Front plate of a small closed fan impeller, 20,000 rpm.
- Datum: impeller axis; upper face of the housing's floor at height 0.
- The floor is 2 thick and has a 26.5 inlet hole. As little air as possible should leak back between hole and impeller, without contact.
- Seven vanes, 0.6 thick, stand with their lower edges at height 1.6 and reach out to radius 32. Each is an arc of radius 24 about a point 18.5 from the axis.
- Each vane has two tabs, 3 long, pointing down. They are centred on radii 19.3 and 27.6, about 20 degrees apart round the axis, the outer one clockwise from the inner as seen from above, and are to be headed over below the plate.
- Pressure rise 2,800 Pa; damp air.
- Low mass and good balance matter. 50,000 a year.

The rim runs at 67 m/s, and a thin aluminium ring at that speed carries 2,700 x 67² = 12 MPa. Sheet of 0.6 is therefore strong enough, light and cheap to stamp. 5052 in the H32 temper still forms a small collar.

The plate lies 1.0 above the floor. Leakage is checked at the eye instead: the inner rim is drawn down into a collar, 24 inside and 25.2 outside. It hangs 2.2 below the plate, into the floor's hole, with 0.65 of gap round its straight part. The gap is smallest where the bend passes the hole's upper edge: 0.51. The bend of 1.5 inside radius also leads the air round into the vanes.

Fourteen slots, 0.7 wide and 3.7 long overall, take the tabs with little play. They are pierced last, after the collar is pressed, so that forming can't shift them. The outside diameter is 64, flush with the vanes' tips.

CAD program (build123d, mm):

```python
"""Impeller shroud. z = 0 at the plate's underside, 1.0 above the housing's floor."""

from build123d import *

IMPELLER_R = 32
EYE_R = 12
EYE_H = 2.2
EYE_BEND = 1.5
SHROUD_T = 0.6
VANES = 7
VANE_R = 24
VANE_ARC = 60
VANE_CENTRE, VANE_FROM = 18.5, 146  # each vane is an arc about a point so far from the axis, starting at this angle
TABS = (18, 46)
TAB_W = 3
TAB_SLOT_W = 0.7
CUT = Mode.SUBTRACT
VANE_PLACES = [Rot(0, 0, 360 * k / VANES) * Pos(VANE_CENTRE, 0) * Rot(0, 0, VANE_FROM - VANE_ARC) for k in range(VANES)]
TAB_PLACES = [vane * Rot(0, 0, VANE_ARC - a) * Pos(VANE_R, 0) for vane in VANE_PLACES for a in TABS]


def shroud_form(t0, t1, rim):
    """A layer of the shroud, from t0 to t1 above its underside; the eye's collar points down."""
    centre, low = EYE_R + SHROUD_T + EYE_BEND, -EYE_H
    with BuildPart() as layer:
        with BuildSketch(Plane.XZ):
            with BuildLine():
                for t in (t0, t1):
                    Line((rim, t), (centre, t))
                    RadiusArc((centre, t), (centre - EYE_BEND - t, -EYE_BEND), -EYE_BEND - t)
                    Line((centre - EYE_BEND - t, -EYE_BEND), (centre - EYE_BEND - t, low))
                Line((rim, t0), (rim, t1))
                Line((centre - EYE_BEND - t0, low), (centre - EYE_BEND - t1, low))
            make_face()
        revolve()
    return layer.part


with BuildPart() as shroud:
    add(shroud_form(0, SHROUD_T, IMPELLER_R))
    with BuildSketch():
        with Locations(*TAB_PLACES):
            SlotCenterToCenter(TAB_W, TAB_SLOT_W, rotation=90)
    extrude(amount=SHROUD_T, mode=CUT)

result = shroud.part
```
